This is the last sliding section of a three-section hydraulic boom. It carries a working head at its tip.

- It slides 2,900 mm inside a box 222 × 311 mm clear, on pads about 19 mm thick with 3 mm shims.
- A cylinder barrel 145 mm in diameter lies inside it, with a chain sheave 182 mm high at its nose.
- Drawn in, it starts 480 mm from the boom's datum. The outer box's mouth is at 4,480, and the head's plates and a 220 mm valve block need 400 mm beyond that.
- From the part's tail: an upper shoe centred at 135 mm, held by four M10 screws in a cross, 110 × 90 mm; lower and side pads with 23.7 mm spigots at 55 and 145 mm, the side ones 70 mm above centre; the valve's M8 screws on top at 4,092 and 4,348 mm.
- Bending at the mouth: 100 kN·m.
- 90 a year.

The barrel inside and the box outside leave little choice. With 22 mm for pad and shim at every wall, the section would be 177.8 × 266.7 mm, which is not a standard size and can't be sawn from stock. The nearest standard hollow section that fits, 260 × 180 × 10 mm, is 160 × 240 mm clear, which passes the barrel with 7.5 mm on each side and the sheave with room for its chain. Outside, 21 mm remains at each side for pad and shim, and 25.5 mm above and below.

Cold-formed S355 hollow section comes straight and closed, so the part is sawn to 4,400 mm and drilled, with no long seam left to weld that could distort the sliding faces. Its section modulus is about 566 cm³, so 100 kN·m gives 177 MPa, about half of yield.

The standard size asks something of the designers of the parts around it. The side pads stay 19 mm thick, on 2 mm shims. The upper and lower pads become 22 mm thick, on 3 mm shims; 19 mm pads would need 6.4 mm shims there, which would leave the lower pad's 10 mm spigots only 3.6 mm in the wall. The shoes that straddle the section need a channel 183 mm wide with 25 mm corners. The support under the barrel's nose becomes 3.8 mm shorter. The two M16 bolts that hold the chain yoke to the bar on the section's tail become 55 mm long; 60 mm ones would reach almost 3 mm into the section and strike its inside corners, which are rounder now. The head's plates stand 180 mm apart, with the cylinder mount between them 2.2 mm wider, and the other parts welded to the section are cut to suit 260 × 180 mm.

The upper shoe takes clearance holes, because its screws go in from inside the open tail. The other tail pads sit by their spigots in plain 24 mm holes. The 10 mm wall is thick enough to tap for the valve's M8 screws.

The model, in CadQuery:

```python
"""Inner section, drawn along z from the boom's datum: its tail lies at z = 480, and its top faces +y."""

import cadquery as cq

CLEAR = {3: 3.2, 5: 5.5, 6: 6.6, 8: 9, 10: 11, 12: 13.5, 16: 17.5, 20: 22, 22: 24}
INNER_W, INNER_H, INNER_WALL, INNER_R = 180, 260, 10, 25  # a standard cold-formed size, sawn from stock
INNER_X = (480, 4880)
SHOE_SCREWS = [(55, 0), (-55, 0), (0, -45), (0, 45)]
TAIL_SHOE_X = 615  # each tail carries the same shoe as the mouth that it slides in
TAIL_PAD_X = 100
SPIGOT_X = (-45, 45)
SPIGOT_D = 24
TIP_VALVE_X = 4700
TIP_BANK_L = 220
BOTH = (-1, 1)


def box_tube(w, h, wall, r, z0, z1):
    """Hollow section along z, w along x and h along y."""
    plane = cq.Workplane("XY", origin=(0, 0, z0))
    outside = plane.rect(w, h).extrude(z1 - z0).edges("|Z").fillet(r)
    bore = plane.rect(w - 2 * wall, h - 2 * wall).extrude(z1 - z0).edges("|Z").fillet(r - wall)
    return outside.cut(bore)


def make_inner_section():
    depth = INNER_WALL + 2
    top = cq.Workplane("XZ", origin=(0, INNER_H / 2 + 1, 0))
    bottom = cq.Workplane("XZ", origin=(0, -INNER_H / 2 + INNER_WALL + 1, 0))
    sides = cq.Workplane("YZ")

    # Places of the guiding pads on a section's tail.
    spigots = [INNER_X[0] + TAIL_PAD_X + x for x in SPIGOT_X]
    bottom_holes = bottom.pushPoints([(0, z) for z in spigots]).circle(SPIGOT_D / 2).extrude(depth)
    side_holes = sides.pushPoints([(70, z) for z in spigots]).circle(SPIGOT_D / 2).extrude(INNER_W / 2 + 1, both=True)

    # The upper shoe is screwed on from inside the open tail.
    tail_screws = [(y, TAIL_SHOE_X + x) for x, y in SHOE_SCREWS]
    shoe_holes = top.pushPoints(tail_screws).circle(CLEAR[10] / 2).extrude(depth)

    valve_screws = [(0, TIP_VALVE_X + s * (TIP_BANK_L / 2 + 18)) for s in BOTH]
    valve_holes = top.pushPoints(valve_screws).circle(8 / 2).extrude(depth)

    tube = box_tube(INNER_W, INNER_H, INNER_WALL, INNER_R, *INNER_X)
    return tube.cut(bottom_holes).cut(side_holes).cut(shoe_holes).cut(valve_holes)


result = make_inner_section()
```
